Robot cables run through steel tubes at two twisting joints, and must not chafe there. Each tube needs a lining, 800 a year in all.

- Tube: bore 45 mm, 122 mm long, with square ends. One stands upright; the other tilts with the arm.
- At the lower end, screw heads leave a 59 mm circle free. At the upper end 56 mm is free.
- The cables form a loose, greased bundle up to 16.6 mm thick. It twists up to 170° either way and leans on both mouths.
- The lining must stay in place, yet be free to turn with the cables.
- 0 to 45 °C.
- It has to be removable.

Cables wear where they rub, so the lining should be slippery, follow their twist and have no edges. Acetal does this with greased wires, and it turns well from tube stock.

The bore is 39 mm and the outside 44.7, which leaves 0.3 mm of play in the steel. At 45 °C the acetal outgrows the tube by about 0.1 mm, so it still turns freely.

A 49 mm collar rests on the upper end. Below the tube, a groove 42.5 mm across takes a standard 45 mm circlip, with 0.4 mm of end play. The liner shrinks about 0.24 mm more than the tube at 0 °C, so it does not bind. Taking off the circlip frees it.

Both mouths are rounded, 4 mm at the collar and 2 mm at the thinner lower end.

The model, in CadQuery:

```python
"""Tube liner, as it sits in the upright tube, whose ends lie at z = -4 and z = 118."""

import cadquery as cq

TUBE_TO = 118
TUBE_BORE = 45
TUBE_FLANGE_T = 4
LINER_BORE, LINER_PLAY, LINER_COLLAR, LINER_TAIL, LINER_MOUTHS = 39, 0.3, (49, 5), 4, (2, 4)
CIRCLIP_GROOVE = (42.5, 1.85)

LINER_GROOVE_AT = -TUBE_FLANGE_T - LINER_PLAY - CIRCLIP_GROOVE[1]
LINER_FROM = LINER_GROOVE_AT - LINER_TAIL
LINER_EDGE = 0.4


def make_tube_liner():
    collar = (
        cq.Workplane("XY")
        .workplane(offset=TUBE_TO)
        .circle(LINER_COLLAR[0] / 2)
        .extrude(LINER_COLLAR[1])
        .edges("%CIRCLE")
        .chamfer(LINER_EDGE)
    )
    groove = (
        cq.Workplane("XY")
        .workplane(offset=LINER_GROOVE_AT)
        .circle(TUBE_BORE / 2)
        .circle(CIRCLIP_GROOVE[0] / 2)
        .extrude(CIRCLIP_GROOVE[1])
    )
    liner = (
        cq.Workplane("XY")
        .workplane(offset=LINER_FROM)
        .circle((TUBE_BORE - LINER_PLAY) / 2)
        .extrude(TUBE_TO - LINER_FROM)
        .faces("<Z")
        .edges()
        .chamfer(LINER_EDGE)
        .union(collar)
        .faces(">Z")
        .workplane(origin=(0, 0, 0))
        .hole(LINER_BORE)
    )
    for end, radius in zip(("<Z", ">Z"), LINER_MOUTHS):
        liner = liner.faces(end).edges(cq.selectors.RadiusNthSelector(0)).fillet(radius)
    return liner.cut(groove)


result = make_tube_liner()
```
